This shelf carries a drive in a corner of a welded steel hull. Datum: x from the robot's middle plane to the side wall, y from the battery's end to the end wall, z from the floor's top.
- Walls' inner faces: x 151, y 117.5. Under the shelf a 3 mm axle doubler lies on the side wall, from y 7.7 to the end wall, with its top edge at z 72.5. Side-wall slots, 12.2 × 3.2, at y 15 and 98, z 74.
- The drive stands at z 76.5, on a 1 mm shim (0.5 to 3 mm, to set the near chain), and is held by four M6 screws: x 29 and 53, y 18.8 and 94.8. Their clinch nuts need 8.7 mm holes.
- The near chain, 11 wide, passes down at x 97.7 between y 24.6 and 87.7, and may bow 9 mm.
- A 59.3 × 25 mm sprocket is lowered at x 68 to 93, y 56.7, then pushed outboard.
- The far chain's lower run leaves toward the battery at x 117.4, z 84, and may drop 20 mm there.
- Either chain can pull 1,600 N.
- It also stops the battery from sliding.
- 300 a year.

The chains' pull should go straight into the walls, so the shelf boxes in the corner: a 3 mm plate at z 75.5, welded to end wall and side wall, with a leg bent down to the floor. The leg stands 1 mm from the battery and stops it. Two tabs locate the plate in the side wall.

The drive tips outboard under the chains' pull and bends the sheet beneath it. S355 yields half as high again as S235 at the same thickness; a jam at full pull should still be tried on the first sample. The sheet must be the cold-forming grade S355MC, which bends at a radius of one thickness, with 80 HRB at most for the clinch nuts.

A 64 × 68 mm hatch lets the sprocket down. Only where the near chain runs, a slot 24 mm wide reaches further, which leaves a 15.5 mm web at the end wall. Toward the battery the opening runs out through the bend, 42 mm wide and 25 mm down the leg, so that the far chain can sag without dragging. The leg also has a 40 mm window. It is all one laser blank with one bend line.

The model, in CadQuery:

```python
"""Motor shelf. Boxes in a corner of the hull, so that the chains' pull goes straight back to the side wall; its leg stops the battery.
The axle's sprocket and the near chain go in from above, through its hatch, which is longer only where the chain runs, so that the webs keep their roots.
Under the far chain the hatch runs out through the bend.
Origin: on its top, over the leg's face toward the battery, in the robot's middle plane.
Here y points toward the battery: the brief's y is 1 - y, and its z is 75.5 + z. The constants for places along y and z count from the robot's middle and the ground"""

import cadquery as cq
from math import radians, tan

clinch_hole = {3: 4.2, 4: 5.4, 5: 6.4, 6: 8.7}
tyre_r = 126
chain_pitch = 9.525  # ISO 606 06B
wheelbase = 35 * chain_pitch
axle_y, axle_z = wheelbase / 2, tyre_r
hull_w = 305
hull_l = 458
hull_t = 1.5
floor_z = 84
doubler_up = 32
tab_l = 12
axle_in = 95
tooth_w = 5.3
near_chain_x = axle_in + tooth_w / 2
near_pitches, far_pitches = 9, 36  # from the reducer to each axle of its side
motor_y = (near_pitches ** 2 - far_pitches ** 2) * chain_pitch ** 2 / (2 * wheelbase)
shelf_y, shelf_x, shelf_t, shelf_r = 111, 15, 3, 3
shelf_z = axle_z + doubler_up + shelf_t
shelf_tab_ys, shelf_window, shelf_window_x = (-208, -125), (40, 40), 50
hatch, hatch_x = (64, 68), 96
chain_way, chain_way_y = (24, 88), -168  # room for either strand of the near chain to run slack, wherever the drive is set
chain_notch = 25  # down the shelf's leg, from its top: room for the far chain's lower strand to sag
bracket_screw_xs, bracket_screw_y = (29, 53), 38
chain_slack, chain_take_up = 2, 5  # the drive slides in to close the far chain, and out for 1.5% of wear


def setback(angle, t, r):
    """From the sharp outer corner of a fold to where its radius begins."""
    return (r + t) * tan(radians(abs(angle) / 2))


bracket_screw_at = [(x, motor_y + (chain_slack - chain_take_up) / 2 + way * bracket_screw_y) for x in bracket_screw_xs for way in (-1, 1)]

square = setback(90, shelf_t, shelf_r)
wall, reach, leg = hull_w / 2 - hull_t, hull_l / 2 - hull_t - shelf_y, shelf_z - floor_z - hull_t - square
inner, outer = near_chain_x - chain_way[0] / 2, hatch_x + hatch[0] / 2
hatch_y = shelf_y - axle_y

# the hatch, longer where the near chain runs
opening = (
    cq.Workplane("XY")
    .box(*hatch, shelf_t)
    .edges("|Z")
    .fillet(6)
    .translate((hatch_x, hatch_y, -shelf_t / 2))
    .union(
        cq.Workplane("XY")
        .box(*chain_way, shelf_t)
        .edges("|Z")
        .fillet(6)
        .translate((near_chain_x, shelf_y + chain_way_y, -shelf_t / 2))
    )
)
opening = (
    opening.edges("|Z")
    .edges(
        cq.selectors.BoxSelector(
            (inner - 1, hatch_y - hatch[1] / 2 - 1, -shelf_t),
            (inner + chain_way[0] + 1, hatch_y + hatch[1] / 2 + 1, 0),
        )
    )
    .fillet(2)
)

# the way out of the hatch, through the bend and down the leg
notch = (
    cq.Workplane("XY")
    .box(outer - inner, 2 * (axle_y - shelf_y), 2 * chain_notch)
    .edges("|Y")
    .fillet(6)
    .translate(((inner + outer) / 2, 0, 0))
)

window = (
    cq.Workplane("XY")
    .box(shelf_window[0], shelf_t, shelf_window[1])
    .edges("|Y")
    .fillet(10)
    .translate((shelf_window_x, -shelf_t / 2, -square - leg / 2))
)

tabs = (
    cq.Workplane("XY", origin=(0, 0, -shelf_t))
    .pushPoints([(wall, y + shelf_y) for y in shelf_tab_ys])
    .rect(2 * hull_t, tab_l)
    .extrude(shelf_t)
)

shelf = (
    cq.Workplane("YZ", origin=(shelf_x, 0, 0))
    .moveTo(-reach, 0)
    .lineTo(-square, 0)
    .tangentArcPoint((0, -square), relative=False)
    .lineTo(0, -square - leg)
    .lineTo(-shelf_t, -square - leg)
    .lineTo(-shelf_t, -square)
    .tangentArcPoint((-square, -shelf_t), relative=False)
    .lineTo(-reach, -shelf_t)
    .close()
    .extrude(wall - shelf_x)
    .union(tabs)
    .cut(opening)
    .cut(notch)
    .cut(window)
    .copyWorkplane(cq.Workplane("XY"))
    .pushPoints([(x, y + shelf_y) for x, y in bracket_screw_at])
    .hole(clinch_hole[6], shelf_t)
)

result = shelf
```
